In a driverless stacker, an aluminium plate with the inverters and controllers lies over the battery. This part carries the plate's rear edge.

Datum: the front face of the chassis's steel rear plate, the truck's centre line, and the underside of the electronics plate.
- The electronics plate is 8 mm thick, reaches 370 mm to each side and ends 1 mm short of the rear plate.
- Two M6 x 16 screws come down through it, 340 mm either side of centre and 10 mm in front of the rear plate.
- Plate and units weigh about 20 kg; half rests here, with travel vibration.
- Near the centre, a hose and cables rise at least 23 mm in front of the rear plate, through a notch in the electronics plate's rear edge, and must stay clear.
- The plate is lifted out for service, so the threads are used repeatedly.
- 30 a year.

About 100 N is a small load, so the screws and the hose set the size. I saw a 740 mm length from 30 x 20 mm S355 flat bar and weld it to the rear plate, along its lower edge only: the electronics plate ends 1 mm from the rear plate, so a bead on top would hold it up. It then supports the electronics plate's rear edge on both sides of the notch.

The 20 mm side points forward. That puts the screws in the middle of the bar and leaves 3 mm to the hose. The 30 mm side stands upright and gives depth for blind M6 threads, 14 mm long and drilled 17 mm deep. An M6 x 16 screw reaches 8 mm into them after passing the plate. With threads in the bar itself there are no loose nuts to hold behind the battery when the plate comes out.

CAD program (CadQuery, mm):

```python
"""Ledge. x = 0 is the truck's centre line, y = 0 the middle of the bar, 10 mm in front of the rear plate, with y to the rear; z = 0 is the underside of the electronics plate, with z up."""

from math import radians, tan
import cadquery as cq

SIDES = (1, -1)  # operator's side first
PITCH = {6: 1}
SHELF_HALF = 370
SHELF_SCREWS = [s * 340 for s in SIDES]


def tap_blind(body, d, points, depth):
    """Blind threads down from points, drilled three pitches deeper."""
    core, deep = (d - PITCH[d]) / 2, depth + 3 * PITCH[d]
    tool = (
        cq.Workplane("XZ")
        .polyline([(0, 0), (d / 2, 0), (d / 2, -depth), (core, -depth), (core, -deep), (0, -deep - core * tan(radians(31)))])
        .close()
        .revolve(360, (0, 0, 0), (0, 1, 0))
    )
    for p in points:
        body = body.cut(tool.translate(p))
    return body


ledge = cq.Workplane("XY", origin=(0, 0, -30)).box(2 * SHELF_HALF, 20, 30, centered=(True, True, False))
ledge = tap_blind(ledge, 6, [(x, 0, 0) for x in SHELF_SCREWS], 14)

result = ledge
```
